The visible face of a benchtop sealer's motor drawer also houses its open/close key. Datum: middle of the joint plane with the shell behind it; y forward, z up, in mm.

- Case opening: x ±82, z −34 to 34.5, corner radius 3. With the drawer shut, the case's face round it is a 700 mm radius about a vertical axis, its crest at y 11. The drawer front should follow that curve and stand slightly proud.
- Rear shell: 155 × 64, its floor's inner face at y −7. Screws of 2.9 × 13 mm come through it at x ±45, z −2 and 22; the lower two also hold the drawer's tray.
- Key board: front face at y −2.5, 2.9 mm screws at x ±18, z 20. Its switch is 9.5 mm high.
- Key: 21 × 6 at x 0, z 20, moving 0.3 mm, with a flange behind the wall.
- Drawer push: about 30 N (estimate).
- Flame class V0; wiped with 70% ethanol.
- 1,000 a year.

A curved shell with inside bosses, needed 1,000 times a year, is a moulding. PC-ABS V0 gives the flame class; its resistance to ethanol is to be tested.

At its rear edge the front measures 162.6 × 66 mm and passes the opening with 0.7 mm at each side, 1 mm below and 1.5 mm above. It has the case's 700 mm radius, with its crest at y 13, so it stands 2 mm proud all along. This depth also leaves 13 mm between board and wall for the 9.5 mm switch.

The front wall is 2.5 mm thick, and the sides have 1° of draft so that the shell leaves the mould.

Four bosses run back to the rear shell's floor. The screws therefore clamp solid plastic and do not bend the shell. Two shorter bosses stop at y −2.5 and carry the key's board. All are cored to 2.35 mm for 2.9 mm tapping screws. At its foot each boss is a ring about 2.0 mm thick, which is 80% of the wall where 60% is the usual limit, so on a plain wall sink marks would show on the visible face. The wall's inside therefore has a groove 0.75 mm deep and about 1.5 mm wide round each foot, and the core goes as deep; 1.75 mm of wall is left there. The largest circle that fits into the section at the foot is then 2.3 mm across, which is less than the wall's 2.5 mm; without groove and deeper core it would be 2.9 mm.

The key's window is 22 × 7 mm, which gives the key 0.5 mm all round and leaves an edge to hold its flange.

The part in build123d (millimetres):

```python
"""Drawer front. Here y runs to the rear, so the brief's y values change sign; x = 0, z = 0 and the joint plane are the same."""

from functools import cache
from build123d import *

HEIGHT = 362
CROWN = 700
WALL = 2.5
GROOVE = (1.5, 0.75)  # width and depth, in the wall round each boss's foot; the cores go as deep
FRONT_SIZE = (162.6, 66)
FRONT_D = 13
BACK_D = 9
FRONT_SCREWS = [(s * 45, z) for z in (-2, 22) for s in (1, -1)]
OPEN_KEY, OPEN_Z = (21, 6), 20
OPEN_BOARD_Y = 2.5
OPEN_SCREW_XS = (-18, 18)
RIGHT = (1, 0, 0)
REAR = (0, 1, 0)
FORE = (0, -1, 0)
UP = (0, 0, 1)
ON = (Align.CENTER, Align.CENTER, Align.MIN)
CUT = Mode.SUBTRACT


def at(point, way=UP, x_dir=None):
    """A place whose z points along way."""
    return Location(Plane(point, x_dir=x_dir or (REAR if way[0] else RIGHT), z_dir=way))


def bosses(points, d, pilot, inside):
    """Cored screw bosses that run forward from points to the end of the room inside, with a groove round each foot."""
    with BuildPart() as grooves:  # the bosses then fill their middle
        with Locations(*(at(p, FORE) for p in points)):
            Cone(d / 2 + GROOVE[0] + 0.3, d / 2 + GROOVE[0], 40, align=ON)
        add(inside, mode=Mode.INTERSECT)
    add(grooves.part, mode=CUT)
    with BuildPart() as posts:
        with Locations(*(at(p, FORE) for p in points)):
            Cone(d / 2, d / 2 + 0.4, 40, align=ON)
            Cone(pilot / 2, pilot / 2 - 0.36, 40, align=ON, mode=CUT)
        add(inside, mode=Mode.INTERSECT)
    add(posts.part)


def crown(apex, wall=0):
    """All that lies behind the curved front, or behind its wall."""
    return Solid.make_cylinder(CROWN - wall, 4 * HEIGHT, Plane((0, apex + CROWN, -2 * HEIGHT)))


@cache
def front_body(wall=0):
    with BuildPart() as body:
        with BuildSketch(Plane.XZ):
            RectangleRounded(FRONT_SIZE[0] - 2.6 * wall, FRONT_SIZE[1] - 2 * wall, max(3 - wall, 1))
        extrude(amount=FRONT_D + 1, taper=1)
        add(crown(-FRONT_D, wall), mode=Mode.INTERSECT)
        if not wall:
            fillet(body.faces().sort_by(Axis.Y)[0].edges(), 0.8)
    return body.part


with BuildPart() as front:
    add(front_body())
    add(front_body(WALL), mode=CUT)
    bosses([(x, BACK_D - 2, z) for x, z in FRONT_SCREWS], 5.8, 2.35, crown(-FRONT_D, WALL - GROOVE[1]))
    bosses([(x, OPEN_BOARD_Y, OPEN_Z) for x in OPEN_SCREW_XS], 5.8, 2.35, crown(-FRONT_D, WALL - GROOVE[1]))
    with BuildSketch(Plane.XZ.offset(FRONT_D + 1)):
        with Locations((0, OPEN_Z)):
            RectangleRounded(OPEN_KEY[0] + 1, OPEN_KEY[1] + 1, 1.2)
    extrude(amount=-5, mode=CUT)

result = front.part
```
